On top of a drone's 40 mm arm tube sits the seat for motor and speed controller. Sizes are in mm from where the rotor's axis crosses the tube's, x outboard. A cap below clamps the tube with M4 × 20 screws at (±35, ±23.5), their heads at z = −9. The controller, 86 × 36, lies centred at x = −3 with its base at z = 22. A housing 56 wide covers it from x = −50 to 48, standing on z = 26; M3 × 20 screws from below at (±14, ±23.5) must enter it by 6. Leads rise through a 26 × 14 slot at x = −63, under a cover with M3 screws at (−64, ±18) and a moulding stub at (−61.8, 21.5). A 3 mm dowel at x = 45 sets the tube's angle. The motor pulls up with 190 N and twists with 10 N m. Outdoors, wet; 1,800 yearly.

The seat over the tube's crown runs the whole length, so I extrude the section in 6061-T6, 56 mm wide, and mill the rest. Aluminium also takes heat out of the controller.

The top is at 26 mm, where the housing stands. A pocket 4 mm deep and 89 × 40 mm locates the controller at 22 mm, and leaves 2 mm of metal over the tube's crown.

The underside stops 1 mm above the tube's axis, so the screws close on the tube and not on the cap. Lift is only 190/4 = 48 N a screw; their M4 threads are 12 mm deep for the 10 mm that enters. Between the two clamping lands I cut the sides away up to 12 mm. That makes room for the M3 heads and leaves a 14 mm grip, so a 20 mm screw enters the housing by 6 mm.

The part runs inboard to −78 mm to take the lead slot and the cover's threads, with a shallow 3 mm relief for the stub. The dowel's bore is 2.98 mm, a press fit.

The part in build123d (millimetres):

```python
"""Mount saddle."""

import math
from build123d import *

ARM_D = 40
PITCH = {3: 0.5, 4: 0.7, 5: 0.8, 6: 1.0, 8: 1.25}  # ISO metric coarse
CLEAR = {3: 3.4, 4: 4.5, 5: 5.5}  # ISO 273 medium
MOUNT_W, MOUNT_TAIL, MOUNT_FRONT, MOUNT_TOP, MOUNT_CORNER_R, MOUNT_SPLIT = 56, -78, 48, 26, 3, 1
CLAMP_HALF = 46
TAIL_SKIRT_Z = 10
MOUNT_WINDOW_HALF = 24
SADDLE_WINDOW_Z = 12
MOUNT_SCREW_Y = 23.5
CLAMP_SCREWS = [(x, y) for x in (-35, 35) for y in (-MOUNT_SCREW_Y, MOUNT_SCREW_Y)]
HOUSING_SCREWS = [(x, y) for x in (-14, 14) for y in (-MOUNT_SCREW_Y, MOUNT_SCREW_Y)]
CLAMP_THREAD = 12
SMALL_THREAD = 8
LEAD_SLOT_X = -63
LEAD_SLOT_L = 26
LEAD_SLOT_W = 14
POD_PEG_X = 45
POD_PEG_BORE = 2.98
POCKET_X = -3
POCKET_L = 89
POCKET_W = 40
POCKET_R = 8
POCKET_FLOOR = 22
COVER_X = -64
COVER_SCREW_Y = 18
COVER_GATE, GATE_RELIEF_D, GATE_RELIEF_DEEP = (2.2, 21.5), 3, 0.6  # room in the saddle for the stub of the cover's gate
UP = (Align.CENTER, Align.CENTER, Align.MIN)
CUT = Mode.SUBTRACT
BOTH = (1, -1)


def facing(origin, z, x=None):
    """A place whose z axis points the given way."""
    return Plane(origin, x_dir=x, z_dir=z).location


def half_section(*points):
    """The outline (radius, height) of a turned body."""
    with BuildSketch(Plane.XZ) as sketch:
        with BuildLine():
            Polyline(*points, close=True)
        make_face()
    return sketch.sketch


def tap_drill_depth(d, depth):
    return depth + 3 * PITCH[d]


def tapped(d, depth):
    """The room of a blind tapped hole, from z = 0 down."""
    core, floor = (d - PITCH[d]) / 2, -tap_drill_depth(d, depth)
    with BuildPart() as hole:
        revolve(half_section((0, 0), (d / 2, 0), (d / 2, -depth), (core, -depth), (core, floor), (0, floor - core * math.tan(math.radians(31)))))
    return hole.part


def mount_section(bottom, top, corner=0):
    """The extruded section of the saddle or the cap, with its seat for the tube."""
    with BuildSketch(Plane.YZ) as sketch:
        with Locations((0, (bottom + top) / 2)):
            Rectangle(MOUNT_W, top - bottom)
        if corner:
            chamfer(sketch.vertices().group_by(Axis.Y)[0], corner)
        Circle(ARM_D / 2, mode=CUT)
    return sketch.sketch


with BuildPart() as saddle:
    extrude(mount_section(MOUNT_SPLIT, MOUNT_TOP), -MOUNT_TAIL, both=True)
    with BuildSketch():
        with Locations(((MOUNT_FRONT + MOUNT_TAIL) / 2, 0)):
            RectangleRounded(MOUNT_FRONT - MOUNT_TAIL, MOUNT_W, MOUNT_CORNER_R)
        with Locations((LEAD_SLOT_X, 0)):
            SlotOverall(LEAD_SLOT_L, LEAD_SLOT_W, mode=CUT)
        with Locations(*HOUSING_SCREWS):
            Circle(CLEAR[3] / 2, mode=CUT)
    extrude(amount=MOUNT_TOP, mode=Mode.INTERSECT)
    Box(2 * MOUNT_WINDOW_HALF, 2 * MOUNT_W, SADDLE_WINDOW_Z, align=UP, mode=CUT)
    with Locations((-CLAMP_HALF, 0, 0)):
        Box(MOUNT_W, 2 * MOUNT_W, TAIL_SKIRT_Z, align=(Align.MAX, Align.CENTER, Align.MIN), mode=CUT)
    with Locations(*[facing((x, y, MOUNT_SPLIT), (0, 0, -1)) for x, y in CLAMP_SCREWS]):
        add(tapped(4, CLAMP_THREAD), mode=CUT)
    with Locations(*[(COVER_X, s * COVER_SCREW_Y, MOUNT_TOP) for s in BOTH]):
        add(tapped(3, SMALL_THREAD), mode=CUT)
    with Locations(Pos(COVER_X, 0, MOUNT_TOP) * Pos(*COVER_GATE)):
        Hole(GATE_RELIEF_D / 2, GATE_RELIEF_DEEP)
    with BuildSketch(Plane.XY.offset(POCKET_FLOOR)):
        with Locations((POCKET_X, 0)):
            RectangleRounded(POCKET_L, POCKET_W, POCKET_R)
    extrude(amount=MOUNT_TOP, mode=CUT)
    with Locations((POD_PEG_X, 0)):
        Hole(POD_PEG_BORE / 2)

result = saddle.part
```
